- Flexible seal where a swinging arm passes through the front panel of a bead mill. It keeps liquid and dirt from the sample side out of the drive.
- Datum: centre of the panel's slot, on the panel's rear face; mm.
- The slot is 52 wide and 36 high. M3 studs stand 35 to each side of its centre, and a steel ring will press the seal's edge on the panel.
- The arm is a plain bar, 24 wide and 30 high, through the middle of the slot. A cross-slot opens in it 32.5 behind the panel, so the seal must grip ahead of that.
- The arm swings 2.9° each way about an upright axis 149.5 behind the panel, up to 30 times a second. The drive may sway a few millimetres more.
- Detergent, 70% ethanol, 5 to 40 °C.
- Two in each mill, 800 a year.

The seal has to follow the arm about 6 mm each way at its grip (120 × sin 2.9°), so it is a bellows. Chloroprene rubber bends easily and stands detergent and ethanol. It is moulded round a core.

The wall is 1.6 mm where it runs straight, and thins to about 0.9 mm on the steepest fold. The folds narrow from the slot's 52 mm toward the arm. The first inward fold is 45 mm wide, which leaves 10.5 mm beside an arm that moves 7 mm there.

The folds are shallow so that the boot strips off its core through the flange end. The tightest step is from 55 × 41 mm inside to the 52 × 36 mm mouth, a stretch of about 9%.

The cuff is 22.5 × 28.5 mm inside, 1.5 mm under the arm's size each way. It stretches about 6% and holds without a clip. It ends 31 mm behind the panel, before the arm's cross-slot.

The flange, 82 × 56 × 2 mm, is wide enough to take the studs and a clamping ring.

CAD program (CadQuery, mm):

```python
"""Boot. The bellows between the front panel, on z = 0, and an arm."""

import cadquery as cq

CLEAR = {3: 3.4, 4: 4.5, 5: 5.5, 6: 6.6, 8: 9}  # screw holes
ARM_SLOT = (52, 36)  # 6 clear at each side of the swinging arm, which floats on its dampers
BOOT_FLANGE = (82, 56, 2)
BOOT_WALL = 1.6
BOOT_GRIP = 0.75
BOOT_FOLDS = [(0, *ARM_SLOT), (5, *ARM_SLOT), (8, 55, 41), (12, 45, 35), (15, 47, 40), (19, 37, 34), (21.5, 37, 38)]  # behind the panel, width, height
BOOT_CUFF = (26.5, 31)
BOOT_STUDS = 70
ARM_W = 24
ARM_H = 30

folds = BOOT_FOLDS + [(z, ARM_W - 2 * BOOT_GRIP, ARM_H - 2 * BOOT_GRIP) for z in BOOT_CUFF]


def bellows(wall):
    sections = [
        cq.Sketch()
        .rect(wide + 2 * wall, high + 2 * wall)
        .vertices()
        .fillet((0.5 if z in BOOT_CUFF else 3) + wall)
        .reset()
        .moved(cq.Location(cq.Vector(0, 0, z)))
        for z, wide, high in folds
    ]
    return cq.Workplane("XY").placeSketch(*sections).loft(ruled=True)


flange = (
    cq.Workplane("XY")
    .box(*BOOT_FLANGE, centered=(True, True, False))
    .edges("|Z")
    .fillet(5)
    .faces(">Z")
    .workplane(origin=(0, 0, 0))
    .rarray(BOOT_STUDS, 1, 2, 1)
    .hole(CLEAR[3])
)

result = flange.union(bellows(BOOT_WALL)).cut(bellows(0))
```
